A flooded, streamlined nose covers the instruments on the front of an ocean glider. Datum: the hull's front shoulder, on its axis; distances forward, in mm.

- Hull 215 across. Ahead of the shoulder is a seat 204 across and 18 long, with four M4 radial holes at 10, on the diagonals.
- A conductivity probe, 22 across, stands 30 to starboard and 20 up. Its tip is at 174 and has a 10 mm bore that needs a steady stream of fresh water; the water leaves at the probe's sides.
- An echo sounder, 36 across, has its face at 138, 43 below the axis. It looks 64° down from straight ahead, and nothing may stand in its beam.
- The space must flood and drain freely; no pressure difference.
- At most 290 long.
- 30 a year, in sea water and sun.

Fresh water for the probe decides the shape. A 10 mm duct runs from the tip, where the flow meets the nose head-on, back to a socket round the probe's end. It slants inside a closed shell, which a mould could not release, so the nose is printed in PA12 powder and painted against the sun. At 30 a year that also saves tooling.

The curved shell is 255 mm long. As the water inside balances the water outside, about 3 mm of skin is enough; at the hull it thickens to 5.4 mm for four countersunk M4 screws. The socket on the hull is drawn 204.3 mm across, 0.3 mm over the seat. Powder printing can be 0.3% out, which is 0.6 mm here, so each nose is tried on the hull, and a tight socket is sanded out before painting. The probe's socket has 0.8 mm of play and a coned mouth, so it finds the tip as the nose slides on.

A 44 mm window leaves 4 mm round the echo sounder and lets most of the water out underneath. Two holes of 16 and 18 mm high on the starboard side let air and the probe's water out. With the glider level, these openings alone would leave a pool up to 16 mm deep behind the window, and air in the top 7 mm. So there is an 8 mm hole at the very bottom and another at the very top, both 32 mm ahead of the shoulder. The space is widest there, just clear of the thick rim, so it drains and fills fully.

The model, in FreeCAD:

```python
"""Nose. The origin is the hull's front shoulder, on its axis; z points forward, y up and x to port. Stations run forward along the glider, with the shoulder at 1770."""

import FreeCAD as App
import Part
from FreeCAD import Vector
from math import cos, radians, sin, tan

UP = Vector(0, 0, 1)
DOWN = Vector(0, 0, -1)
HULL_D = 215
FORE_FACE_X = 1858
CTD_PORT = (-30, 20)
CTD_L = 86
CTD_TIP = 22
CELL_D = 10
NOSE_X, NOSE_SEAT, NOSE_SEAT_L, NOSE_SCREW_X, NOSE_SCREWS = 1770, 204, 20, 1780, (45, 135, 225, 315)
NOSE_OUT = [(107.5, 20), (105, 60), (96, 120), (78, 180), (50, 228), (26, 248), (0, 255)]  # (radius, length)
NOSE_IN = [(104.5, 26), (102, 59.5), (93, 119.5), (75.2, 179), (47.7, 226), (24.5, 245.4), (0, 252)]
NOSE_PORTS = [(1858, 14, 16), (1848, 46, 18), (1802, 0, 8), (1802, 180, 8)]  # station, angle to starboard, diameter; the last two are the vent and the drain
SONAR_TILT = 64
SONAR_T = 2
SONAR_KNEE = -34
SONAR_AT = 38
CLEAR = {2: 2.4, 3: 3.4, 4: 4.5, 5: 5.5, 6: 6.6, 8: 8.4}


def bore(at, way, d, depth, sink=0, flat=False):
    """Cutter for a hole from its mouth, with a 90 degree countersink if sink is given and a drill point unless flat."""
    if sink:
        rows = [(sink, -1), (sink, 0), (d, (sink - d) / 2)]
    else:
        rows = [(d, -1)]
    rows += [(d, depth - (0 if flat else d / 2 / tan(radians(59)))), (0, depth)]
    corners = [Vector(0, 0, -1)] + [Vector(w / 2, 0, z) for w, z in rows] + [Vector(0, 0, -1)]
    cutter = Part.Face(Part.makePolygon(corners)).revolve(Vector(0, 0, 0), UP, 360)
    cutter.Placement = App.Placement(at, App.Rotation(UP, way))
    return cutter


def drill(shape, holes):
    for hole in holes:
        shape = shape.cut(hole)
    return shape


def rod(d, z0, z1, at=(0, 0)):
    return Part.makeCylinder(d / 2, z1 - z0, Vector(*at, z0))


def ray(angle):
    """Outward from the hull's axis, so many degrees from the top toward starboard."""
    return Vector(-sin(radians(angle)), cos(radians(angle)), 0)


def rim(radius, angle, z):
    """Mouth and way of a radial hole in a round piece whose z points forward."""
    out = ray(angle)
    return out * radius + Vector(0, 0, z), out * -1


def sonar_seat(along):
    """Origin and beam of the plane that the echo sounder's back rests on, so far along its bent bracket. It is measured from the hull's front end, 88 ahead of the shoulder."""
    tilt = radians(SONAR_TILT)
    beam, leg = Vector(0, -sin(tilt), cos(tilt)), Vector(0, cos(tilt), sin(tilt))
    return Vector(0, SONAR_KNEE, 2 * SONAR_T) - beam * SONAR_T + leg * along, beam


def spline(points):
    """Curve in the XZ plane that starts along the axis and ends square to it."""
    curve = Part.BSplineCurve()
    curve.interpolate(
        Points=[Vector(r, 0, z) for r, z in points],
        InitialTangent=Vector(0, 0, 1),
        FinalTangent=Vector(-1, 0, 0),
    )
    return curve.toShape()


socket, inlet = FORE_FACE_X + CTD_L + 0.5 - NOSE_X, NOSE_OUT[-1][1] - 10
duct_start = Vector(0, 0, inlet)
duct = Vector(*CTD_PORT, socket + 4) - duct_start

seat = NOSE_SEAT / 2 + 0.15
foot = [NOSE_IN[0], (seat, NOSE_SEAT_L), (seat, 1), (seat + 1, 0), (HULL_D / 2, 0), NOSE_OUT[0]]
profile = Part.Wire([
    spline(NOSE_OUT),
    Part.makeLine(Vector(0, 0, NOSE_OUT[-1][1]), Vector(0, 0, NOSE_IN[-1][1])),
    spline(NOSE_IN),
    *Part.makePolygon([Vector(r, 0, z) for r, z in foot]).Edges,
])
nose = Part.Face(profile).revolve(Vector(0, 0, 0), UP, 360)

nose = drill(nose, [bore(*rim(HULL_D / 2, a, NOSE_SCREW_X - NOSE_X), CLEAR[4], 9, sink=9) for a in NOSE_SCREWS])
nose = drill(nose, [bore(*rim(HULL_D / 2, a, x - NOSE_X), d, 25) for x, a, d in NOSE_PORTS])  # the cell's water leaves here, and the space vents and drains

nose = nose.fuse(rod(CELL_D + 10, inlet - 4, inlet + 8))  # a duct leads the water that meets the tip through the conductivity cell
nose = nose.fuse(rod(CTD_TIP + 6, socket - 8, socket + 8, CTD_PORT))
nose = nose.fuse(Part.makeCylinder((CELL_D + 4) / 2, duct.Length, duct_start, duct)).removeSplitter()
nose = nose.cut(Part.makeCylinder(CELL_D / 2, duct.Length + 10, duct_start - duct * (3 / duct.Length), duct))

nose = drill(nose, [
    bore(Vector(*CTD_PORT, socket - 8), UP, CTD_TIP + 0.8, 8, sink=CTD_TIP + 3, flat=True),
    bore(Vector(0, 0, NOSE_OUT[-1][1]), DOWN, CELL_D + 3, 10, flat=True),
])
origin, beam = sonar_seat(SONAR_AT)
nose = drill(nose, [bore(origin + Vector(0, 0, FORE_FACE_X - NOSE_X), beam, 44, 120)])  # echo sounder's window

result = nose.removeSplitter()
Part.show(result)
```
